A radio receiver rides low in the tail of a small quadcopter, and this part keeps it there. It also fills the space under the tail housing and must press that housing upward.

Datum: x forward and y left from the aircraft's centre, z = 0 on the lower plate. Sizes in mm.
- Height: 7.0, from the plate to the housing's 5.7 sleeves, which plugging presses down with 40 N.
- Two posts, 3.5 across, at (−51.3, ±10.8).
- Receiver: 10 × 10 × 4.5, with an aerial 1.2 high on top, centred at x = −52.8 and put in from above. The aerial must not be shielded.
- Its plug, 5 wide and 2.9 high, enters from the front; the plug's top is 0.4 below the receiver's. It must mate with the receiver in place.
- Propellers of 25.4 radius turn about (−32.1, ±35); keep 1.5 clear.
- Drops of 1 m must not loosen the receiver.
- 2,000 a year.

Gripping a receiver and pushing a housing are both jobs for a soft part, so this is moulded TPU, which doesn't shield the aerial either.

It is 7.3 high when free. Closing the frame squeezes it to 7.0, and that 0.3 keeps the housing up without a fastener. Plugging adds 40 N / 28 mm² = 1.4 MPa under the sleeves.

The pocket is 9.7 square for a 10 mm receiver, so its walls hold the board by their own stretch. A small flare at the top leads it in. On a 1.2 floor the aerial ends at 6.9, just under the top.

The front wall has a notch for the plug, 6.4 wide at the top and 5.7 at its sill. The sill lies 0.3 below the plug, so the plug slides in with the receiver seated.

Ears at the sides carry 3.8 bores for the posts. The mould parts at the top, and one core forms pocket and bores.

The part in CadQuery (millimetres):

```python
"""Receiver holder. Squeezed between the guard and the rear housing, it keeps the housing against the deck."""

import math

import cadquery as cq

STANDOFF_D = 3.5
TAIL_POST = (-51.3, 10.8)
POST_PLAY = 0.3
HOLDER_H, HOLDER_FRONT, HOLDER_BACK, HOLDER_FLOOR = 7, -46.5, -59, 1.2
RECEIVER_X, RECEIVER_W, RECEIVER_H = -52.8, 10, 4.5
DRAFT, LEAD_IN = 0.6, 0.4
GRIP = 0.3  # by which a soft holder is stretched or squeezed
HOLDER_FREE_H = HOLDER_H + GRIP
SH_PITCH, SH_RIM, SH_H = 1, 1, 2.9  # JST SH socket
RADIO_PLUG_W, RADIO_PLUG_TOP = 3 * SH_PITCH + 2 * SH_RIM, RECEIVER_H - 0.4  # the receiver's four-way JST SH plug
RADIO_NOTCH_W, RADIO_NOTCH_SILL = RADIO_PLUG_W + 1.4, HOLDER_FLOOR + RADIO_PLUG_TOP - SH_H - 0.3  # its way through the holder's front wall


def both_sides(*points):
    """The points, then their mirror images across the centre line: a closed outline if they are one half of it."""
    return [*points, *((x, -y) for x, y in reversed(points) if y)]


TAIL_POSTS = both_sides(TAIL_POST)


def outline(points, radius=0):
    """A polygon, with rounded corners if a radius is given."""
    wire = cq.Wire.makePolygon([cq.Vector(x, y, 0) for x, y in points], close=True)
    return wire.fillet2D(radius, wire.Vertices()) if radius else wire


def holder_hollows():
    width = RECEIVER_W - GRIP
    mouth = width + 2 * LEAD_IN * math.tan(math.radians(35))
    pocket = (
        cq.Workplane("XY", origin=(RECEIVER_X, 0, HOLDER_FLOOR))
        .rect(width, width)
        .extrude(HOLDER_FREE_H - HOLDER_FLOOR)
    )
    lead_in = (
        cq.Workplane("XY", origin=(RECEIVER_X, 0, HOLDER_FREE_H - LEAD_IN))
        .rect(width, width)
        .workplane(offset=LEAD_IN)
        .rect(mouth, mouth)
        .loft(ruled=True)
    )
    notch = (  # for the receiver's JST SH plug
        cq.Workplane("XY", origin=(HOLDER_FRONT - 1, 0, HOLDER_FREE_H))
        .rect(3.4, RADIO_NOTCH_W)
        .extrude(RADIO_NOTCH_SILL - HOLDER_FREE_H, taper=4)
    )
    posts = cq.Workplane("XY").pushPoints(TAIL_POSTS).circle((STANDOFF_D + POST_PLAY) / 2).extrude(HOLDER_FREE_H)
    return pocket.union(lead_in).union(notch).union(posts)


hollows = holder_hollows()
shape = outline(both_sides((HOLDER_FRONT, 10.6), (-49.8, 13.8), (-53, 13.8), (-54.4, 12), (-54.4, 6.6), (HOLDER_BACK, 6.6)), 1)
rim = shape.offset2D(HOLDER_FREE_H * math.tan(math.radians(DRAFT)), "intersection")[0]
rim = rim.moved(cq.Location(cq.Vector(0, 0, HOLDER_FREE_H)))
holder = cq.Workplane(obj=cq.Solid.makeLoft([shape, rim], True)).cut(hollows)

result = holder
```
